Needed: the right-hand upright wall of a transport robot's frame, 600 a year. Heights are from the floor plate's upper face, y from the wheel axle toward the rear.

- It stands between two cross walls whose inner faces lie at y ±136, and supports a top plate at height 223 mm.
- The floor plate has slots of 20.4 by 3.4 mm at y ±70.
- A support for a swing arm bears on its outer face. The arm's 12 mm pin, at y 115 and height 20, ends in a circlip that must be fitted from inside.
- Motor and brake leads cross it between y −70 and 5, at heights of 35 to 60 mm, and move about 11 mm with the arm.
- An electronics tray lies at height 100. A computer's sockets face this wall from y 17 to 96 at height 124, and are plugged in from outside.
- The deck above carries 100 kg.

Access decides this wall more than strength does. It is 3 mm S235, laser-cut with one bend, and fills the 272 mm between the cross walls.

The upper window, 208 by 90 mm, spans heights of 111 to 201 mm and y ±104. All the computer's sockets lie inside it, and the rest of the tray can be reached too. The lower one, 112 by 60 mm, passes the motor and brake leads with room for the arm's movement. Both have 16 mm corners, so that no sharp notch starts a crack.

The top edge turns outward as a 26 mm flange. It stiffens the strip over the window and gives the top plate a seat, without taking room from the tray.

A 26 mm hole round the pin's axis lets the circlip and its pliers in. Two 20 mm tabs drop into the floor's slots and set the wall's place for welding.

The model, in CadQuery:

```python
"""Right side frame."""

import cadquery as cq

PIVOT_Y = 115
PIVOT_Z = 65
CLIP_WAY = 26
FRAME_T = 3
FLOOR_Z = 45
CROSS_Y = 139
FLANGE = 26
TOP_Z = 273
TOP_T = 5
FRAME_TOP = TOP_Z - TOP_T
TAB = 20
SIDE_TAB_Y = 70


def window(y, z, width, height, r):
    """A cutter through the sheet with rounded corners."""
    return (
        cq.Workplane("YZ")
        .center(y, z)
        .rect(width, height)
        .extrude(-FRAME_T)
        .edges("|X")
        .fillet(r)
    )


def make_left_side_frame():
    """x = 0 on its outer face, z = 0 on the ground, 45 below the floor plate's upper face; its flange turns to +x. The tray is reached through its upper window."""
    t, half = FRAME_T, CROSS_Y - FRAME_T
    # the sheet and its flange, with a bend of inside radius t
    frame = (
        cq.Workplane("XZ")
        .moveTo(-t, FLOOR_Z)
        .lineTo(-t, FRAME_TOP - 2 * t)
        .tangentArcPoint((t, FRAME_TOP), relative=False)
        .lineTo(FLANGE, FRAME_TOP)
        .lineTo(FLANGE, FRAME_TOP - t)
        .lineTo(t, FRAME_TOP - t)
        .tangentArcPoint((0, FRAME_TOP - 2 * t), relative=False)
        .lineTo(0, FLOOR_Z)
        .close()
        .extrude(half, both=True)
    )
    tabs = (
        cq.Workplane("YZ")
        .pushPoints([(SIDE_TAB_Y, FLOOR_Z), (-SIDE_TAB_Y, FLOOR_Z)])
        .rect(TAB, 2 * t - 1)
        .extrude(-t)
    )
    clip_way = cq.Workplane("YZ").center(PIVOT_Y, PIVOT_Z).circle(CLIP_WAY / 2).extrude(-t)
    return (
        frame.union(tabs)
        .cut(window(-26, 94, 112, 60, 16))
        .cut(window(0, 201, 208, 90, 16))
        .cut(clip_way)
    )


result = make_left_side_frame().mirror("YZ")
```
